This is the left upright of a patient lift's mast; 30 a year. Measure x outward from the mast's middle plane, y forward from its rear face, z up from its foot plate.

- Outer face at x 127, front face at y 221, top at z 865 under a head plate. Keep x below 60 free for the lift.
- Below z 193 the patient's heels swing: nothing ahead of y 188. A 4 mm cross brace fills y 184 to 188 there.
- Front face: rail plate, M8 at x 93, z 459, 589, 719, 844; electronics plate, M4 at x 90, z 211 and 399.
- Rear face: push handle, M8 screws put in from inside at x 105, z 481 and 817.
- Outer face: sheet cover, M4 at y 178, z 454 and 854; 23 mm cable spigot at y 123, z 463.

The pair of uprights takes about 1,000 N m of forward bending. Cables must pass through the side.

The rail plate, the handle and the cover need three faces at right angles, so I fold one sheet into a channel that opens toward the middle. It is 4 mm S355, laser-cut and folded, with 55 mm flanges. They end at x 72, clear of the lift, and leave room for the M8 nuts behind x 93.

For the heels, the front flange and part of the web are cut away up to z 197, back to y 184. The brace closes the section there.

Four windows with 20 mm corners save weight and let cables through. At the lowest one, half the moment makes a couple of 500 / 0.17 = 2.9 kN. The rear flange with its strip of web has about 340 mm², so it sees 9 MPa. Strength is ample; the depth of 221 mm is there for stiffness.

Opposite each handle screw the front flange has a 12 mm hole, through which the key reaches the screw.

The part in build123d (millimetres):

```python
"""Mast side left. The origin lies in the mast's middle plane, 157 behind the rear face and 191 below the top of the foot plate; outward is -x."""

from build123d import *

LEFT, RIGHT = -1, 1
SIDES = (LEFT, RIGHT)
CLEAR = {3: 3.4, 4: 4.5, 5: 5.5, 6: 6.6, 8: 9, 10: 11}


def both(*points):
    """The points and their mirror images in x."""
    return [(s * x, y) for x, y in points for s in SIDES]


FRAME_TOP = 177
AXLE_BOX_FRONT = 345
FLOOR_T = 4
FLOOR_TOP = FRAME_TOP + FLOOR_T
DECK_TOP = 620
BAY_REAR = AXLE_BOX_FRONT
BAY_TOP = 384
ELBOW_AT = (153, 280)
ELBOW_H = 34
PANEL_SCREWS = both((90, 402), (90, 590))
MAST_X, MAST_REAR, MAST_FRONT, MAST_T, MAST_FLANGE = 127, 157, 378, 4, 55
FOOT_T, HEAD_T, CAP_T, CAP_TOP = 10, 8, 6, 1070
MAST_BOTTOM, MAST_TOP = FLOOR_TOP + FOOT_T, CAP_TOP - CAP_T - HEAD_T
MAST_WINDOWS = [(210, 350, 315), (450, 590, 343), (690, 835, 343), (865, 1010, 343)]  # bottom, top and front edge
COVER_SCREWS = [(335, 645), (335, 1045)]
HANDLE_X = 105
HANDLE_Z = (672, 1008)
RAIL_PLATE_BOLTS = both(*[(93, z) for z in (650, 780, 910, 1035)])
CUT = Mode.SUBTRACT


def rod(d, z0, z1, points=((0, 0),), on=Plane.XY, mode=Mode.ADD):
    with Locations(*[on.location * Pos(x, y, (z0 + z1) / 2) for x, y in points]):
        Cylinder(d / 2, abs(z1 - z0), mode=mode)


def holes(d, z0, z1, points=((0, 0),), on=Plane.XY):
    rod(d, z0, z1, points, on, CUT)


def slab(x0, x1, y0, y1, z0, z1, r, on=Plane.XY, mode=Mode.ADD):
    """A block with round upright corners."""
    with BuildSketch(on.offset(min(z0, z1))) as outline:
        with Locations(((x0 + x1) / 2, (y0 + y1) / 2)):
            RectangleRounded(abs(x1 - x0), abs(y1 - y0), r)
    extrude(outline.sketch, abs(z1 - z0), dir=on.z_dir, mode=mode)


def folded(corners, thickness, radius, z0, z1, on=Plane.XY):
    """Sheet whose outer skin runs anticlockwise through corners, with that inner bend radius."""
    with BuildSketch(on.offset(z0)) as section:
        with BuildLine(mode=Mode.PRIVATE) as skin:
            FilletPolyline(*corners, radius=radius + thickness)
        edges = skin.wire().order_edges()
        inward = 1 if (edges[0] @ 0 - Vector(corners[0])).length < 0.01 else -1
        with BuildLine():
            inner = [[e @ u + (e % u).rotate(Axis.Z, 90 * inward) * thickness for u in (0, 0.5, 1)] for e in edges]
            for edge, (a, m, b) in zip(edges, inner):
                add(edge)
                Line(a, b) if edge.geom_type == GeomType.LINE else ThreePointArc(a, m, b)
            Line(edges[0] @ 0, inner[0][0])
            Line(edges[-1] @ 1, inner[-1][2])
        make_face()
    extrude(section.sketch, z1 - z0, dir=on.z_dir)


ALONG_X = Plane.YZ  # points are (y, z), depth is x
ALONG_Y = Plane(origin=(0, 0, 0), x_dir=(0, 0, 1), z_dir=(0, 1, 0))  # points are (z, x), depth is y
side = LEFT

with BuildPart() as channel:
    edge = MAST_X - MAST_FLANGE
    folded([(edge, MAST_REAR), (MAST_X, MAST_REAR), (MAST_X, MAST_FRONT), (edge, MAST_FRONT)], MAST_T, MAST_T, MAST_BOTTOM, MAST_TOP)
    slab(BAY_REAR - MAST_T, MAST_FRONT + 10, FLOOR_TOP, BAY_TOP + MAST_T, edge, MAST_X, MAST_T, ALONG_X, CUT)
    for low, high, ahead in MAST_WINDOWS:
        slab(MAST_REAR + 35, ahead, low, high, MAST_X - MAST_T, MAST_X, 20, ALONG_X, CUT)
    front = MAST_FRONT - MAST_T, MAST_FRONT
    holes(CLEAR[8], *front, [(z, x) for x, z in RAIL_PLATE_BOLTS if x > 0], ALONG_Y)
    holes(4, *front, [(z, x) for x, z in PANEL_SCREWS if x > 0], ALONG_Y)
    holes(CLEAR[8], MAST_REAR, MAST_REAR + MAST_T, [(z, HANDLE_X) for z in HANDLE_Z], ALONG_Y)
    holes(12, *front, [(z, HANDLE_X) for z in HANDLE_Z], ALONG_Y)  # for the driver
    holes(4, MAST_X - MAST_T, MAST_X, COVER_SCREWS, ALONG_X)
    holes(24, MAST_X - MAST_T, MAST_X, [(ELBOW_AT[1], DECK_TOP + ELBOW_H)], ALONG_X)
    if side == LEFT:
        mirror(about=Plane.YZ, mode=Mode.REPLACE)

result = channel.part
```
